The robot's cast base has a 112 mm round opening in its floor, left by the casting core. Close it, so that dust and splashes from a welding shop can't reach the wiring above (IP54).

Take the underside of the foot as zero. The seat is a recess 146 mm across and 6 mm deep. It has an O-ring groove from 117.6 to 123.2 mm across, for a 2 mm cord that must be squeezed by 0.5 mm. Outside the groove are six M4 threads on a 134 mm circle, evenly spaced. They run right through the floor, 8 mm thick here, to the space with the wiring; the M4 x 8 screws come with a patch of thread locker, which seals them.

The foot stands flat on the customer's floor, so nothing may reach below zero. No lead rests on the part. We need 1,500 a year.

The part only has to press a cord evenly and stay above the floor. A flat disc does that, laser-cut from 2 mm DC01 sheet and powder-coated against damp from the floor.

It is 145 mm across, which leaves 0.5 mm all round in the recess. Six 4.5 mm holes match the threads. They leave 3.2 mm of metal to the edge and lie wholly outside the O-ring groove.

Thickness is a trade between stiffness and height. The screws stand 67 mm apart, and between them the sheet alone must hold the cord down. Stiffness goes with the cube of thickness, so 1 mm sheet would give eight times as much. With 2 mm of sheet and 2.2 mm for a low button head, 6 − 4.2 = 1.8 mm stays free above the floor.

The part in build123d (millimetres):

```python
"""Floor plate."""

import math
from dataclasses import dataclass, replace
from build123d import *

PITCH = {3: 0.5, 4: 0.7, 5: 0.8, 6: 1.0, 8: 1.25, 10: 1.5, 16: 2.0}
CLEARANCE = {3: 3.4, 4: 4.5, 5: 5.5, 6: 6.6, 8: 9, 10: 11, 16: 18}
COUNTERBORE = {3: 6.5, 4: 8, 5: 10, 6: 11, 8: 14, 10: 17.5, 16: 32}
WAYS = {"+X": Vector(1, 0, 0), "-X": Vector(-1, 0, 0), "+Y": Vector(0, 1, 0), "-Y": Vector(0, -1, 0), "+Z": Vector(0, 0, 1), "-Z": Vector(0, 0, -1)}


def spot(way, level, u, v):
    return {"X": Vector(level, u, v), "Y": Vector(u, level, v), "Z": Vector(u, v, level)}[way[-1]]


def spots(way, level, places):
    return tuple(spot(way, level, u, v) for u, v in places)


def polar(radius, angle, centre=(0, 0)):
    return centre[0] + radius * math.cos(math.radians(angle)), centre[1] + radius * math.sin(math.radians(angle))


def circle_of(diameter, angles, centre=(0, 0)):
    return [polar(diameter / 2, a, centre) for a in angles]


def evenly(count, first=0):
    return [first + 360 * k / count for k in range(count)]


def along(way, at, spin=0):
    """The place of a piece whose z axis points that way."""
    return Location(Plane(at, x_dir=WAYS["+Y" if way[1] == "X" else "+X"], z_dir=WAYS[way])) * Rot(0, 0, spin)


@dataclass(frozen=True)
class Holes:
    """Holes that open toward way. sink: diameter and height of a counterbore or spot face above the mouths."""

    way: str
    mouths: tuple
    d: float
    depth: float
    kind: str = "drilled"
    through: bool = False
    sink: tuple = ()
    fine: float = 0

    @property
    def pitch(self):
        return self.fine or PITCH[self.d]

    @property
    def drill(self):
        return self.d if self.kind == "drilled" else round((self.d - (0.2 if self.kind == "reamed" else self.pitch)) * 20) / 20

    @property
    def drilled_depth(self):
        return self.depth + (0 if self.through or self.kind == "drilled" else 1 if self.kind == "reamed" else 2 * self.pitch)

    def within(self, place):
        """The same holes in the coordinates of a piece that stands at place."""
        back = place.inverse()
        way = (back * Pos(WAYS[self.way])).position - back.position
        return replace(self, way=max(WAYS, key=lambda w: WAYS[w].dot(way)), mouths=tuple((back * Pos(m)).position for m in self.mouths))

    def threads(self):
        return [{"male": False, "d": self.d, "pitch": self.pitch, "from": list(m), "to": list(m - WAYS[self.way] * self.depth)} for m in self.mouths]

    def cutters(self):
        top = self.sink[1] if self.sink else 0
        corners = [(0, top), *([(self.sink[0] / 2, top), (self.sink[0] / 2, 0)] if self.sink else []), (self.d / 2, 0), (self.d / 2, -self.depth)]
        if self.through:
            corners.append((0, -self.depth))
        else:
            if self.kind != "drilled":
                corners += [(self.drill / 2, -self.depth), (self.drill / 2, -self.drilled_depth)]
            corners.append((0, -self.drilled_depth - self.drill / 2 / math.tan(math.radians(70))))
        cutter = revolved(corners)
        return [along(self.way, m) * cutter for m in self.mouths]


@dataclass(frozen=True)
class Bolts:
    """Screws across a joint, heads toward way. grip: from the joint up to the heads; wall: how thick the tapped piece is, if tapped through."""

    way: str
    joint: tuple
    d: int
    length: float
    grip: float
    sink: float = 0
    wall: float = 0
    head: str = "ISO4762"

    @property
    def heads(self):
        return tuple(p + WAYS[self.way] * self.grip for p in self.joint)

    @property
    def clear(self):
        return Holes(self.way, self.heads, CLEARANCE[self.d], self.grip, through=True, sink=(COUNTERBORE[self.d], self.sink) if self.sink else ())

    @property
    def tapped(self):
        return Holes(self.way, self.joint, self.d, self.wall or math.ceil(self.length - self.grip + 1.5 * PITCH[self.d]), "tapped", through=bool(self.wall))


def outline(corners):
    """A face in XY through corners (u, v) or (u, v, radius)."""
    points = [Vector(*c[:2]) for c in corners]
    turns = []
    for k, here in enumerate(points):
        back, on = (points[k - 1] - here).normalized(), (points[(k + 1) % len(points)] - here).normalized()
        radius, half = corners[k][2] if len(corners[k]) > 2 else 0, math.radians(back.get_angle(on)) / 2
        if radius:
            turns.append((here + back * (radius / math.tan(half)), here + (back + on).normalized() * (radius / math.sin(half) - radius), here + on * (radius / math.tan(half))))
        else:
            turns.append((here,))
    edges = []
    for turn, following in zip(turns, turns[1:] + turns[:1]):
        if len(turn) > 1:
            edges.append(Edge.make_three_point_arc(*turn))
        if (following[0] - turn[-1]).length > 1e-6:
            edges.append(Edge.make_line(turn[-1], following[0]))
    return Face(Wire(edges))


def revolved(corners, angle=360):
    """An outline (radius, z) turned about z."""
    return Solid.revolve(Plane.XZ * outline(corners), angle, Axis.Z)


def machine(*features):
    """Cuts the features from the piece that is being built."""
    add([cutter for feature in features for cutter in feature.cutters()], mode=Mode.SUBTRACT)


FLOOR_TOP, FLOOR_PLATE_D, FLOOR_PLATE_Z, FLOOR_PLATE_THICK = 14, 145, 6, 2  # the plate shuts the core's hole
FLOOR_BOLTS = Bolts("-Z", spots("Z", FLOOR_PLATE_Z, circle_of(134, evenly(6))), 4, 8, FLOOR_PLATE_THICK, wall=FLOOR_TOP - FLOOR_PLATE_Z, head="ISO7380")

with BuildPart() as plate:
    with BuildSketch(Plane.XY.offset(FLOOR_PLATE_Z)):
        Circle(FLOOR_PLATE_D / 2)
    extrude(amount=-FLOOR_PLATE_THICK)
    machine(FLOOR_BOLTS.clear)

result = plate.part
```
